Under a sewer robot's body, a turning stem carries one structural member from which a raking arm and a two-jaw grab hang. From the stem's axis, x points to the arm and y to the jaws, in mm:

- Stem: 24 pilot, four M6 at (±17, ±17).
- Shoulder lug on top at x = 120: M5 at y = ±10, and two 4 mm dowels 18 apart along x, scattering by ±0.07.
- Cylinder fork below at x = -163: M5 at y = ±9, pin 44 down.
- Jaw hangers: M6 at (±28, ±62). Cylinder blocks: four M5 around each (0, ±121), at ±10 and ±5.
- M4 points: lamps (-100, ±34 and ±54), box (-132 and -100, ±14), hose clamps (48, 0), (57, 0), (60, ±75).

Each cylinder pushes 563 N; a jaw's acts at y = 150 against a hinge at 98. It works in sewage; 150 a year.

All interfaces lie on two parallel faces, so a flat plate can carry everything. I cut it by laser from 8 mm 6061-T6 as a cross with an arm to each load, and leave out the metal between.

The tail is the hardest-worked place. The shoulder cylinder pushes on a pin 44 mm below the plate: 563 x 48 = 27 N m about its middle. Across the two screw holes 37 mm of width remains, which gives 68 MPa against a yield of about 240. A jaw's cylinder bends its arm with 563 x 52 = 29 N m, or 46 MPa over 60 mm.

The shoulder lug needs exact placing. Two round dowel holes would often not fit, because the pitch scatters. So the inner hole is round and places the lug, while the outer is a 5 x 4.05 mm slot along x that only stops it from turning. Both are milled in one set-up. The other holes are clearance holes.

The model, in build123d:

```python
"""Beam."""

from dataclasses import dataclass
from build123d import *

TOP = (Align.CENTER, Align.CENTER, Align.MAX)
BOTH = (-1, 1)
CLEAR = {3: 3.4, 4: 4.5, 5: 5.5, 6: 6.6, 8: 9, 10: 11}


def grid(xs, ys, z=0):
    return [Pos(x, y, z) for x in xs for y in ys]


def square(x, y, z=0):
    return grid((-x, x), (-y, y), z)


def behind(places, depth=0):
    """The same holes, seen from the far face."""
    return [p * Pos(0, 0, -depth) * Rot(180, 0, 0) for p in places]


def raised(places, height):
    return [p * Pos(0, 0, height) for p in places]


def within(frame, places):
    return [frame * p for p in places]


@dataclass(frozen=True)
class Unit:
    """A bought box that is screwed on by four M4 from behind."""
    size: tuple
    place: Location

    @property
    def feet(self):
        return square(self.size[0] / 2 - 8, self.size[1] / 2 - 8)


LAMINATE = 10
FLOOR_Z = 586
CROWN_Z = 958
GAP = 64
PIN_FIT = 0.05
HIP = (90, 935)
LEG_ANCHOR = (98, 640)
LUG_RADIUS = 14
LUG_HEIGHT = CROWN_Z - HIP[1]
LUG_SCREWS = grid((0,), (-10, 10))
DOWEL = (4, 12)
LUG_DOWELS = grid((-9, 9), (0,))
FORK_HEIGHT = LEG_ANCHOR[1] - FLOOR_Z - LAMINATE
FORK_SCREWS = grid((0,), (-9, 9))
STEM_PILOT = 24
STEM_SCREWS = square(17, 17)
LINE_CLAMP_AT = Pos(46.5, 0)
LINE_CLAMP_SCREWS = grid((1.5, 10.5), (0,))
BEAM_Z, BEAM_T = 514, 8
BEAM_TOP = BEAM_Z + BEAM_T
SHOULDER = (120, BEAM_TOP + LUG_HEIGHT)
SHOULDER_ANCHOR = (-163, BEAM_Z - FORK_HEIGHT)
BEAM_DOWELS, DOWEL_SLOT = within(Pos(SHOULDER[0], 0, BEAM_T), LUG_DOWELS), (5, DOWEL[0] + PIN_FIT)  # the inner dowel places the shoulder lug; the outer one, in a slot, clocks it
SEARCH_LIGHTS, LIGHT_SCREWS = [Pos(-100, s * 44, BEAM_T) for s in BOTH], grid((0,), (-10, 10))
BEAM_BOX = Unit((48, 44, 18), Pos(-116, 0, BEAM_T))
LINE_CLIPS = [Pos(60, s * 75) * Rot(180, 0, 90 * s) for s in BOTH]
HANGER_SCREWS = grid((62,), (-28, 28))
BLOCK_R = 121
BLOCK_SIZE = (20, GAP, 56)
BLOCK_SCREWS = square(5, 10)


def outline(points, radius=0, plane=Plane.XY):
    """A polygon with rounded corners; a third number is that corner's own radius."""
    with BuildSketch(plane) as sketch:
        with BuildLine():
            Polyline(*[p[:2] for p in points], close=True)
        make_face()
        for p in points:
            if r := p[2] if len(p) > 2 else radius:
                fillet(sketch.vertices().sort_by_distance((p[0], p[1], 0))[0], r)
    return sketch.sketch


def holes(places, d, depth=None):
    """Holes into the faces at these places; without a depth, through a sheet."""
    with Locations(*(raised(places, 4) if depth is None else places)):
        Cylinder(d / 2, depth or 8, align=TOP, mode=Mode.SUBTRACT)


def slots(places, length, width, angle=0, depth=4):
    with BuildSketch(*places) as sketch:
        SlotOverall(length, width, rotation=angle)
    extrude(sketch.sketch, amount=depth, both=True, mode=Mode.SUBTRACT)


def plate(points, t, radius=2):
    extrude(outline(points, radius), amount=t)


def across_beam(places):
    """Places of a jaw's frame, on both arms of the beam."""
    return [Rot(0, 0, 90 * s) * p for s in BOTH for p in places]


with BuildPart() as beam:
    tip, tail, end = SHOULDER[0] + LUG_RADIUS, SHOULDER_ANCHOR[0] - 13, BLOCK_R + BLOCK_SIZE[0] / 2
    half = [(tip, 18), (80, 18), (50, 40), (50, 66), (69, 66), (69, 84), (30, 98), (30, end), (-30, end), (-30, 98), (-50, 84), (-50, 40), (-68, 26), (-84, 26), (-84, 62), (-116, 62), (-116, 24), (tail, 24)]
    plate(half + [(x, -y) for x, y in half[::-1]], BEAM_T, 4)
    holes([Pos(0, 0, BEAM_T)], STEM_PILOT + 0.2, BEAM_T)
    holes(raised(STEM_SCREWS + across_beam(HANGER_SCREWS), BEAM_T), CLEAR[6], BEAM_T)
    holes(raised(within(Pos(SHOULDER[0], 0), LUG_SCREWS) + within(Pos(SHOULDER_ANCHOR[0], 0), FORK_SCREWS) + across_beam(within(Pos(BLOCK_R, 0), BLOCK_SCREWS)), BEAM_T), CLEAR[5], BEAM_T)
    holes([light * p for light in SEARCH_LIGHTS for p in LIGHT_SCREWS] + within(BEAM_BOX.place, BEAM_BOX.feet), CLEAR[4], BEAM_T)
    holes(within(LINE_CLAMP_AT, raised(LINE_CLAMP_SCREWS, BEAM_T)) + behind(LINE_CLIPS, BEAM_T), CLEAR[4], BEAM_T)
    holes(BEAM_DOWELS[:1], DOWEL[0], BEAM_T)
    slots(BEAM_DOWELS[1:], *DOWEL_SLOT, depth=BEAM_T)

result = beam.part
```
